- The rigid end of a robotic thumb. It backs a soft gripping pad and a touch sensor, and turns about 70° on the thumb.
- Datum: joint pin at y = z = 0, pin along x; z upright toward the end, y toward the gripping side.
- Lever: carries the tip. Its tang is 13.2 wide and 6 thick, leans 22° backward, has its front face 2.6 mm behind the joint pin and ends 10.7 mm from it. A 2 mm cross pin, 16 long, goes through it at (-7.9, 3.7).
- Sensor: 10.2 × 15.4 × 1.2 mm, centred at (-14.8, 18.2), facing 47° from upright toward the gripping side. Its flex lead leaves the underside 1.5 mm from the centre, on the joint's side, in a 3.6 mm sleeve, and must run down behind the tang.
- Pad: silicone, bonded over the sensor.
- Thumb: measured along and across it, its end reaches 2.8 mm past the joint pin from 3 mm behind it to 2 mm in front. From there it slopes to about 1 mm past the pin at the thumb's front, 6 mm in front of it, and to 3 mm short of the pin at 9 mm behind; it stays 2.5 to 3 mm short as far as the thumb's back, 14.5 mm behind. Seen from the tip, the thumb leans 14° to 84° backward as the joint turns, and the tip's underside must clear it.
- Load: 10 N square to the sensor, and 1 kg resting on the tip.
- Visible, handled, indoors. Output: 2,000 a year.

A rounded, visible shell with a socket and a sensor bed calls for die casting. I part the A380 tip at its mid-plane and polish it.

The socket follows the tang's 22° lean and ends 11 mm from the joint pin, with 0.15 mm on each side. Its front wall, about 5 mm long at the sides and 3.6 mm in the middle, where a 9 mm wide notch cuts it back, bears on the tang and takes the bending together with the cross pin. It is deeper from front to back than the tang, 10.9 mm against 6, and the flex lead runs in the space behind. A core carries that space further up, and a 3.7 mm hole joins it to the bed.

The sensor needs a flat bed, or its film would read its own bending. The bed is 10.4 × 15.6 mm. The slide that forms it moves square to the socket, 21° off the bed's own normal, so the bed's walls are laid back by 23° to let it out.

Around the bed the metal ends in a curved seat for the pad. The body is about 19 mm wide, which leaves some 2.6 mm of wall beside the socket to hold the pin.

The part in build123d (millimetres):

```python
"""Thumb tip."""

import math
from bisect import bisect
from functools import cache
from itertools import accumulate
from build123d import *

DRAFT = 1.0  # degrees, on die-cast walls
FINE_DRAFT = 0.5  # degrees, on the small castings and metal mouldings
PIN = 2.0  # the cross pin, a hardened m6 dowel, tight in the tip and in the tang
TIGHT = 0.02  # a dowel's seat is reamed so much under
PIN_SEAT = PIN - TIGHT
LEAD_IN = 0.3  # chamfer at the mouth by which a pin goes in
PITCH = {1.6: 0.35, 2: 0.4, 2.5: 0.45, 3: 0.5, 7: 0.5, 10: 0.5}
RIM_CHAMFER = 0.6
NAIL_GUARD = (3.0, 3.6, 3.0)
SENSOR_W = 10.2
SENSOR_L = 15.4
LEVER_W = 13.2
NAIL_PIN = (-7.9, 3.7)
NAIL_ROWS = [  # thumb tip: pad-side y, z, back y, z, half width, from its pin, z upright
    (1.5, -5.0, -19.9, -9.0, 9.4), (-0.2, 1.0, -20.8, -2.0, 9.4), (-1.7, 6.0, -21.7, 4.0, 9.5), (-3.4, 10.6, -22.5, 10.0, 9.5), (-5.7, 16.0, -23.3, 16.0, 9.4),
    (-9.4, 22.3, -24.1, 21.5, 8.7), (-13.7, 26.6, -24.4, 25.2, 7.0), (-18.0, 28.7, -24.1, 27.6, 4.6), (-21.2, 29.3, -23.1, 28.9, 1.8)]
NAIL_FULL = (3.0, 3.0)
NAIL_BASE = [(3, 7.6), (-4.6, 4.6, 3.0), (-13.2, -5.6, 3.0), (-16, -6.8, 2.0), (-19, -4.8, 2.0), (-26, -4.6)]
NAIL_SEAT = [(-27, 28.4), (-21.6, 25.9), (-16.3, 21.9), (-11.7, 16.3), (-8.7, 12.2), (-6.4, 10.7), (0, 10.2)]
NAIL_HOLE = (-17.9, -5.6)  # y, z of the blind hole under its back skirt


def at(place, x=0.0, y=0.0, z=0.0):
    """A point of that place, in the part's frame."""
    return [round(v, 4) for v in (place * Pos(x, y, z)).position]


def way(place, x=0.0, y=0.0, z=0.0):
    return [round(b - a, 6) for a, b in zip(place.position, (place * Pos(x, y, z)).position)]


def lean(depth, degrees=DRAFT):
    return depth * math.tan(math.radians(degrees))


def outline(points):
    """A face through corners (a, b), or (a, b, radius) where they are rounded."""
    corners, ends = [Vector(*p[:2]) for p in points], []
    for k, p in enumerate(points):
        here = corners[k]
        if len(p) < 3 or not p[2]:
            ends.append((here,))
            continue
        a, b = (corners[k - 1] - here).normalized(), (corners[(k + 1) % len(points)] - here).normalized()
        half = math.acos(a.dot(b)) / 2
        reach = p[2] / math.tan(half)
        ends.append((here + a * reach, here + (a + b).normalized() * (p[2] / math.sin(half) - p[2]), here + b * reach))
    edges = []
    for this, after in zip(ends, ends[1:] + ends[:1]):
        if len(this) == 3:
            edges.append(Edge.make_three_point_arc(*this))
        if (after[0] - this[-1]).length > 1e-5:
            edges.append(Edge.make_line(this[-1], after[0]))
    face = Face(Wire(edges))
    return face if face.normal_at().Z > 0 else -face


def oblong(a0, a1, b0, b1, radius=0.0):
    return outline([(a0, b0, radius), (a1, b0, radius), (a1, b1, radius), (a0, b1, radius)])


def prism(face, axis, start, end, taper=0.0):
    """The face, whose axes are (y, z), (x, z) or (x, y), drawn along "x", "y" or "z"."""
    plane = {"x": Plane.YZ.offset(start), "y": Plane.XZ.offset(-start), "z": Plane.XY.offset(start)}[axis]
    run = Vector(*((end - start) * (axis == k) for k in "xyz"))
    face = plane * face
    if face.normal_at().dot(run) < 0:
        face = -face
    return Solid.extrude_taper(face, run, taper) if taper else Solid.extrude(face, run)


def wedge(face, half, taper):
    """A (y, z) face drawn to both sides of x = 0, with draft."""
    return prism(face, "x", 0, half, taper).fuse(prism(face, "x", 0, -half, taper))


def read(rows, x):
    """The row at x, on curves that pass through the rows and never overshoot them."""
    steps = [b[0] - a[0] for a, b in zip(rows, rows[1:])]
    rates = [[(v - u) / h for u, v in zip(a, b)] for a, b, h in zip(rows, rows[1:], steps)]
    slopes = [rates[0], *([2 * p * q / (p + q) if p * q > 0 else 0 for p, q in zip(a, b)] for a, b in zip(rates, rates[1:])), rates[-1]]
    k = min(max(bisect([r[0] for r in rows], x) - 1, 0), len(steps) - 1)
    t, h = (x - rows[k][0]) / steps[k], steps[k]
    return [(1 + 2 * t) * (1 - t) ** 2 * a + t * (1 - t) ** 2 * h * p + t * t * (3 - 2 * t) * b + t * t * (t - 1) * h * q
            for a, b, p, q in zip(rows[k], rows[k + 1], slopes[k], slopes[k + 1])]


def ring(y0, z0, y1, z1, half, full, draft=0.0):
    """A section from (y0, z0) to (y1, z1), half wide to each side of x = 0. full, at each end: 2 an ellipse, 4 nearly square."""
    middle, arm, edges = Vector(0, y0 + y1, z0 + z1) / 2, Vector(0, y0 - y1, z0 - z1) / 2, []
    slope = lean(half, draft) / arm.length
    for side in (1, -1):
        turns = [k * math.pi / 400 for k in range(401)]
        powers = [2 / full[side * math.cos(t) < 0] for t in turns]
        rise = [abs(math.sin(t)) ** p if 0 < t < turns[-1] else 0 for t, p in zip(turns, powers)]
        fine = [middle + (arm * ((1 - slope * r) * math.copysign(abs(math.cos(t)) ** p, math.cos(t))) + Vector(half * r, 0, 0)) * side for t, r, p in zip(turns, rise, powers)]
        run = [0, *accumulate((b - a).length for a, b in zip(fine, fine[1:]))]
        spots = [(bisect(run, s := run[-1] * k / 12) - 1, s) for k in range(1, 12)]
        points = [fine[0], *(fine[i] + (fine[i + 1] - fine[i]) * ((s - run[i]) / (run[i + 1] - run[i])) for i, s in spots), fine[-1]]
        ways = [(Vector(half * out, 0, 0) - arm * slope).normalized() * (side * run[-1] / 12) for out in (1, -1)]
        edges.append(Edge.make_spline(points, ways, parameters=list(range(13)), scale=False))
    return Wire(edges)


def shrunk(row, by):
    """The row of a section that lies so far inside this one."""
    y0, z0, y1, z1, half = row[:5]
    f = by / math.hypot(y1 - y0, z1 - z0)
    return (y0 + (y1 - y0) * f, z0 + (z1 - z0) * f, y1 - (y1 - y0) * f, z1 - (z1 - z0) * f, half - by, *row[5:])


def sculpted(rows, full, inset=0.0):
    """A fingertip's skin, through sections at even steps."""
    run = [0, *accumulate(max(math.dist(a[:2], b[:2]), math.dist(a[2:4], b[2:4]), 1.5 * abs(a[4] - b[4])) for a, b in zip(rows, rows[1:]))]
    table = [(s, *row) for s, row in zip(run, rows)]
    return Solid.make_loft([ring(*shrunk(read(table, run[-1] * k / 15)[1:], inset), full, 2 * DRAFT) for k in range(16)])


def skin_rim(builder, below):
    """The edges at which a fingertip's skin ends, below that height."""
    left, right = (face.edges() for face in builder.faces().sort_by(SortBy.AREA)[-2:])
    return [edge for edge in (*left, *right) if (edge in left) != (edge in right) and edge.center().Z < below]


def hole(place, along, d, depth, **words):
    """depth: of the full diameter. words: tap (the thread's depth), ream, countersink (its diameter), through."""
    return {"at": list(place), "along": list(along), "d": d, "depth": depth, **words}


def drilled(holes):
    """What drills, taps, reamers and countersinks take away."""
    out = []
    for h in holes:
        r, depth = h["d"] / 2, h["depth"]
        core = r - PITCH[h["d"]] / 2 if "tap" in h else r
        mouth = h.get("countersink", 0) / 2
        side = [(mouth, -0.4), (mouth, 0), (r, mouth - r)] if mouth else [(r, -0.4)]
        side += [(r, h["tap"]), (core, h["tap"]), (core, depth)] if h.get("tap", depth) < depth else [(r, depth)]
        section = outline([(0, -0.4), *side, (0, depth + (0 if h.get("through") else 0.6 * core))])
        out.append(Plane(h["at"], z_dir=h["along"]) * Solid.revolve(Plane.XZ * section, 360, Axis.Z))
    return out


def reamed(place, along, d, depth, through=True):
    """A pin's hole, with a lead-in at its mouth."""
    return hole(place, along, d, depth, ream=True, through=through, countersink=round(d + 2 * LEAD_IN, 1))


def pin_hole(point, width, d=PIN_SEAT):
    """Reamed from +x, through a piece of that width."""
    return reamed((width / 2, *point), (-1, 0, 0), d, width)


SOCKET_TILT, SOCKET_Y, SOCKET_DEPTH = 22.0, (-13.5, -2.6), 11.0  # the thumb tip's socket: its lean, back and front, depth from the pin


def nail_pad_side(back=0.0):
    """The (y, z) region on the pad's side of the thumb tip's seat."""
    seat = [(y + back * 0.7, z + back * 0.7) for y, z in NAIL_SEAT]
    return outline([seat[0], *((*p, r) for p, r in zip(seat[1:-1], (20.0, 20.0, 20.0, 3.0, 3.0))), seat[-1], (seat[-1][0], 36), (seat[0][0], 36)])


NAIL_SENSOR, SENSOR_LEAD = Pos(0, -14.8, 18.2) * Rot(-47, 0, 0), 1.5  # its lead leaves so far from its middle


def nail_socket():
    w = LEVER_W / 2 + 0.15
    room = prism(oblong(-w, w, *SOCKET_Y, 0.2), "z", SOCKET_DEPTH, -12, -FINE_DRAFT)
    notch = prism(oblong(-4.5, 4.5, SOCKET_Y[1] - 2, 6), "z", 7.4, -12, -FINE_DRAFT)
    core = prism(oblong(-5.4, 5.4, SOCKET_Y[0] + 0.5, SOCKET_Y[0] + 5.0, 1.5), "z", 2 * SOCKET_DEPTH, SOCKET_DEPTH - 0.5, -2 * DRAFT)
    return Rot(SOCKET_TILT, 0, 0) * room.fuse(notch, core)


def nail_pocket():
    """The sensor's flat bed, its walls laid back for a slide square to the socket"""
    return NAIL_SENSOR * prism(oblong(-SENSOR_W / 2 - 0.1, SENSOR_W / 2 + 0.1, -SENSOR_L / 2 - 0.1, SENSOR_L / 2 + 0.1, 3.0), "z", 0, 40, -23)


@cache
def cast_thumb_tip():
    with BuildPart() as tip:
        add(sculpted(NAIL_ROWS, NAIL_FULL))
        add(wedge(outline([*NAIL_BASE, (-26, -14), (3, -14)]), 12, -DRAFT), mode=Mode.SUBTRACT)
        chamfer(skin_rim(tip, NAIL_SEAT[-1][1]), RIM_CHAMFER)
        add(wedge(nail_pad_side(), 12, -DRAFT), mode=Mode.SUBTRACT)
        add([nail_socket(), nail_pocket()], mode=Mode.SUBTRACT)
    return tip.part


def thumb_tip_holes():
    return [pin_hole(NAIL_PIN, 2 * NAIL_ROWS[0][4]), hole((0, *NAIL_HOLE), (0, 0, 1), 2.5, 3.0), hole(at(NAIL_SENSOR, 0, SENSOR_LEAD), way(NAIL_SENSOR, 0, 0, -1), NAIL_GUARD[1] + 0.1, 3.4, through=True)]


with BuildPart() as tip:
    add(cast_thumb_tip())
    add(drilled(thumb_tip_holes()), mode=Mode.SUBTRACT)

result = tip.part
```
